Half of the case round a toy's hanging ring magnet. Origin: the ring's axis at the seam; +z points into the other half.

- Core: brittle ferrite, 32 x 18 x 6 mm, diameters loosely held. It lies on the other half's floor at z = +3.2, so it ends at z = -2.8. It must not rattle.
- Other half: yellow ABS, closed for good against this one. Its flat lands at z = 0 are 33 to 36 mm and 7.5 to 10.5 mm in diameter, and its hub's outside widens by 1° a side away from the seam. It has no locating features of its own.
- A 0.5 mm thread runs through the bore and up the face.
- A 10 mm label needs a flat seat, centred 10.5 mm from the axis.
- The poles must be told apart by colour.
- The case gets dropped. No more than 5 mm deep below the seam. 5,000 a year.

Black ABS contrasts with the yellow half and welds to it. It is injection moulded, with 1.5 mm walls, a 1.2 mm floor and 1° of draft on the walls.

Loose core diameters call for something that gives. Six ribs, 1 mm wide, reach 0.2 mm into the core's bore radius and crush. They carry on 1.5 mm past the seam, cut back to leave 0.15 mm round the other hub, and so centre the two halves.

The floor is at z = -3.2, which leaves 0.4 mm under the core. Six pips, 0.6 mm high, fill it and are flattened by 0.2 mm as the case closes.

Ridges 0.5 mm high run round the middle of rim and hub, and melt first in ultrasonic welding. The bore's mouth is rounded to 0.8 mm for the thread and the rim to 1.5 mm; the face between them is flat for the label. Slight sink over the ribs is accepted.

CAD program (CadQuery, mm):

```python
"""North shell."""

from math import radians, tan
import cadquery as cq

RING_D, RING_T, BORE_D = 36, 8.8, 7.5
RIM_R, MOUTH_R = 1.5, 0.8
WALL, FLOOR, ROOT_R, DRAFT = 1.5, 1.2, 0.4, 1
BEAD_W, BEAD_H, BEAD_ANGLE = 0.5, 0.5, 67  # energy director, drawn as moulded: the weld spreads it over the wall
PIP_D, PIP_TIP_D, PIP_H = 1.2, 0.4, 0.6  # crush pips, drawn as moulded: the weld presses them 0.2 onto the core
PIP_COUNT, PIP_ORBIT = 6, 12.5
RIB_COUNT, RIB_W, RIB_DRAFT, RIB_BITE = 6, 1, 0.5, 0.2  # crush ribs in the core's bore, drawn as moulded
RIB_OVER, HUB_PLAY, RIB_LEAD = 1.5, 0.15, 0.4  # they reach past the seam and locate the south hub
CORE_BORE = 18
SHELL_H = RING_T / 2
ROOM_H = SHELL_H - FLOOR
ROOM_IN, ROOM_OUT = BORE_D / 2 + WALL, RING_D / 2 - WALL
WELD_RADII = (ROOM_IN - WALL / 2, ROOM_OUT + WALL / 2)


def drafted(inner, outer, depth):
    """Corners of a ring's section that hangs from z = 0 and narrows by the draft."""
    lean = depth * tan(radians(DRAFT))
    return [(outer, 0), (inner, 0), (inner + lean, -depth), (outer - lean, -depth)]


def turned(points):
    """The solid that a section in the XZ plane sweeps around the Z axis."""
    return cq.Workplane("XZ").polyline(points).close().revolve(360, (0, 0, 0), (0, 1, 0))


def floor_edges(shell):
    """Where walls and ribs meet a shell's floor."""
    return shell.faces("|Z").faces("<Z[-2]").edges()


def shell_cup():
    """What both shells share: a ring-shaped cup with a rounded rim and mouth."""
    return (
        turned(drafted(BORE_D / 2, RING_D / 2, SHELL_H))
        .faces("<Z").edges(cq.selectors.RadiusNthSelector(-1)).fillet(RIM_R)
        .faces("<Z").edges(cq.selectors.RadiusNthSelector(0)).fillet(MOUTH_R)
        .cut(turned(drafted(ROOM_IN, ROOM_OUT, ROOM_H)))
    )


rib_from, rib_to, seat = ROOM_IN - WALL / 2, CORE_BORE / 2 + RIB_BITE, ROOM_IN + HUB_PLAY

# Ribs that grip the core, cut back above the seam to take the south shell's hub
ribs = (
    cq.Workplane("XY", origin=(0, 0, -ROOM_H))
    .polarArray((rib_from + rib_to) / 2, 180 / RIB_COUNT, 360, RIB_COUNT)
    .slot2D(rib_to - rib_from, RIB_W)
    .extrude(ROOM_H + RIB_OVER, taper=RIB_DRAFT)
    .cut(turned([(0, 0), (seat, 0), (seat, RIB_OVER - RIB_LEAD), (seat + RIB_LEAD, RIB_OVER), (0, RIB_OVER)]))
)
shell = ribs.union(shell_cup())
shell = floor_edges(shell).fillet(ROOT_R)

# Pips that press the core against the south shell's floor
pip = cq.Solid.makeCone(PIP_D / 2, PIP_TIP_D / 2, PIP_H)
pips = (
    cq.Workplane("XY", origin=(0, 0, -ROOM_H))
    .polarArray(PIP_ORBIT, 0, 360, PIP_COUNT)
    .eachpoint(lambda loc: pip.moved(loc), True)
)
shell = shell.union(pips)

# Weld beads on hub and rim
bead_foot = BEAD_W / 2
bead_tip = bead_foot - BEAD_H / tan(radians(BEAD_ANGLE))
for radius in WELD_RADII:
    shell = shell.union(
        turned([
            (radius - bead_foot, 0),
            (radius + bead_foot, 0),
            (radius + bead_tip, BEAD_H),
            (radius - bead_tip, BEAD_H),
        ])
    )

result = shell
```
